A toy's jointed spacer has a ball at each end, and each ball stands on a magnetic foot. This part is ball and foot in one; 400,000 are needed a year.

All heights are from the foot's face:

- A toothed cover, 13.0 mm across and 2.1 mm high, is welded into the foot flush with its face. It shuts in a magnet whose rear end, 4.6 mm across with a 0.15 mm chamfer, reaches 3.05 mm at most.
- The ball's centre is at 11.0 mm. Its socket is 12.2 mm across.
- The socket's mouth is a closed ring, 10.2 mm across. It begins 3.35 mm from the ball's centre and flares at 20° over the next 1.2 mm.
- The ball must tilt by 20° every way.
- A spring presses on it from the side with about 7 N.
- A 90 N pull must break nothing.

The ball is 12.0 mm across: 0.2 mm smaller than its socket, and 1.8 mm larger than the mouth that holds it.

The neck is set by the tilt. At 7.0 mm across and tilted by 20°, it reaches 3.5/cos 20° + 3.35 × tan 20° = 4.94 mm from the axis at the mouth's inner edge, which has a radius of 5.1 mm. That holds only for a centred ball. The spring pushes it sideways through its 0.1 mm of play, and the neck then reaches 5.04 mm, which still clears the ring by 0.06 mm. A neck of 7.2 mm would reach 3.6/cos 20° + 3.35 × tan 20° + 0.1 = 5.15 mm: it would meet the ring at about 19.4° on that side and miss the 20°.

The part is injection moulded in ABS. A tapered hollow, 4.7 to 4.4 mm across, runs up from the foot into the ball, so the ball isn't solid. Round its equator it still has 3.8 mm of wall, which can sink. The gate therefore belongs on the ball's crown, where it packs that wall directly and its scar stays clear of the seat. The hollow leaves about 1.2 mm of wall in the neck. Under 90 N the neck's 21.4 mm² sees 4.2 MPa.

The foot is 16 mm across, with a seat of 13.2 × 2.1 mm for the cover and 1.4 mm of wall round it. A recess 4.9 mm across goes on to 3.0 mm, and the hollow behind it has room for the last 0.05 mm of the magnet's chamfered end.

The model, in CadQuery:

```python
"""Link ball."""

import cadquery as cq

LAYER = 3.0  # the magnet's recess goes to this height
POLE_D = 4.6
COLLAR_H = 1.0
POCKET_H = COLLAR_H + 0.2
WINDOW_D = POLE_D + 0.3
HUB_WALL = 1.1
COVER_D = 13.2
COVER_H = (LAYER + POCKET_H) / 2
BALL_D = 12.0
BALL_AT = 11.0
BALL_NECK = 7.0  # clears the socket's mouth at 20 degrees, even with the ball pushed to that side
BALL_FOOT = 16.0
BALL_CORE = 4.4

foot = COVER_H + HUB_WALL
core = cq.Solid.makeCone(BALL_CORE / 2 + 0.15, BALL_CORE / 2, BALL_AT + 1, pnt=cq.Vector(0, 0, COVER_H))
ball = (
    cq.Workplane("XZ")
    .polyline([
        (0, 0),
        (BALL_FOOT / 2, 0),
        (BALL_FOOT / 2, COVER_H + 0.3),
        (COVER_D / 2 + 0.5, foot),
        (BALL_NECK / 2, foot + 0.6),
        (BALL_NECK / 2, BALL_AT),
        (0, BALL_AT),
    ])
    .close()
    .revolve(360, (0, 0), (0, 1))
    .union(cq.Workplane("XY").sphere(BALL_D / 2).translate((0, 0, BALL_AT)))
    .cut(cq.Workplane("XY").circle(COVER_D / 2).extrude(COVER_H))
    .cut(cq.Workplane("XY").circle(WINDOW_D / 2).extrude(LAYER))
    .cut(cq.Workplane(obj=core))
)

result = ball
```
